In a freezer rack for sample boxes, this part carries one sliding drawer and guides it sideways; the lowest one is also the rack's base. The drawer weighs 12.7 N full, is 267 mm long and 130 mm wide at its underside, and has sides that lean out 7.5 degrees up to a height of 15 mm. Measured from the rack's front, the part may run back 271.9 mm to a rear panel, and it joins corner posts whose inner faces are 136 mm apart. Drawn out, the drawer levers on the front edge with about 20 N, and the drawer below needs free passage under the part. It works from -86 °C to 121 °C and meets water, ethanol and autoclave steam, and 3,000 are needed a year.

A channel does both jobs: its web carries the drawer and its upturned flanges guide it. Nothing hangs below the web, so the next drawer passes freely. I make it 136 mm wide to fit between the posts and 271.3 mm long, just short of the rear panel.

Stainless steel 304 stays tough in the cold, withstands water, ethanol and steam, and needs no coating that a sliding drawer would scrape off. At 0.6 mm, an evenly spread 12.7 N bends the web about 0.4 mm, taken as a strip simply supported at its edges.

The flanges are 14 mm high. At their top edge the leaning drawer side is 66.8 mm from the centre and the flange face 67.4 mm, which leaves 0.6 mm of play a side. The same height gives a flat lap for spot welds to the posts. The blank is laser-cut and takes two brake bends, with an inside radius of one thickness.

CAD program (build123d, mm):

```python
"""Shelf. Carries and guides a drawer. The lowest is the base."""

from build123d import *

SHEET = 0.6  # shelves, back and trays
UPRIGHT_T = 1
LENGTH = 272.5
WIDTH = 138
SHELF_L = LENGTH - 2 * SHEET
SHELF_W = WIDTH - 2 * UPRIGHT_T
FLANGE = 14


def flange(foot, height, t, r=None, lean=0):
    """Section of a wall bent up from its foot, about the outside corner."""
    with BuildSketch() as section:
        with BuildLine():
            FilletPolyline((-foot, 0), (0, 0), Vector(0, height).rotate(Axis.Z, -lean), radius=(r or t) + t)
            offset(amount=t, side=Side.LEFT)
        make_face()
    return section.sketch


def channel(width, height, t, r=None, lean=0):
    """Section of a channel, about the middle of its underside."""
    with BuildSketch() as section:
        with Locations((width / 2, 0)):
            add(flange(width / 2, height, t, r, lean))
        mirror(about=Plane.YZ)
    return section.sketch


with BuildPart() as shelf:
    with BuildSketch(Plane.YZ):
        add(channel(SHELF_W, FLANGE, SHEET))
    extrude(amount=SHELF_L)

result = shelf.part
```
